A three-pole knife switch is worked by a lever on its middle pole, and an insulating rod, 17.9 mm thick, carries the movement to the two outer poles; in each of these a spacer between the twin blades ties them to the rod, which makes 600 spacers a year. Measured along the blades from their pivot, the rod crosses at 58 mm and an M8 bolt with disc springs at 95 mm pinches the blades, which are 30 mm wide, onto fixed copper tongues 6 mm thick. The pivot's tongue reaches 15 mm to each side and 15 mm forward of the pivot, the contact tongue starts at 105 mm, the blades swing forward through 60°, and a hard pull on the handle puts about 19 Nm on each pole.

The springs must press the blades onto the 6 mm tongues, not onto the spacer. So the spacer is 5 mm thick, which leaves 0.5 mm on each side.

It reaches from 24 to 103 mm along the blade. The pivot tongue's corner lies √(15² + 15²) = 21.2 mm from the pivot, so the inner end swings past it with 2.8 mm to spare. The outer end stops 2 mm short of the contact tongue. At 28 mm wide it stays inside the blades' edges.

The rod is glued into an 18 mm hole, and the M8 bolt passes an 8.2 mm hole 37 mm further out, so the rod cannot turn in the blades. If all 19 Nm came as twist, the bolt would press with 19/0.037 = 510 N, or 510/(8 × 5) = 13 MPa. Phenolic laminate bears that and takes glue. The glued joint itself is to be tested.

Milling and drilling give the rod's hole the close fit that the glue needs.

The part in build123d (millimetres):

```python
"""Blade spacer."""

from build123d import *

RIGHT, BACK, UP = Vector(1, 0, 0), Vector(0, 1, 0), Vector(0, 0, 1)
CUT = Mode.SUBTRACT
BAR_T = 5
PINCH_R = 95
ROD_R = 58
ROD_D = 18
LEVER_W = 28
SPACER_SPAN = (24, 103)


def about(width, middle=0):
    return middle - width / 2, middle + width / 2


def on(point, way=UP, x=None):
    """The place whose z points along way."""
    return Plane(Vector(point), x_dir=(BACK if abs(way.X) > 0.9 else RIGHT) if x is None else x, z_dir=way).location


def block(xs, ys, zs, mode=Mode.ADD):
    with Locations(tuple(sum(span) / 2 for span in (xs, ys, zs))):
        Box(*(abs(b - a) for a, b in (xs, ys, zs)), mode=mode)


def holes(d, points, way=UP, reach=15):
    """Round holes that run this far to both sides of each point."""
    with Locations(*[on(point, way) for point in points]):
        Cylinder(d / 2, 2 * reach, mode=CUT)


def blade_holes(play=0):
    holes(8.2, [(PINCH_R, 0)])
    holes(ROD_D + play, [(ROD_R, 0)])


with BuildPart() as part:
    block(SPACER_SPAN, about(LEVER_W), about(BAR_T))
    fillet(part.edges().filter_by(Axis.Z), 3)
    blade_holes()

result = part.part
```
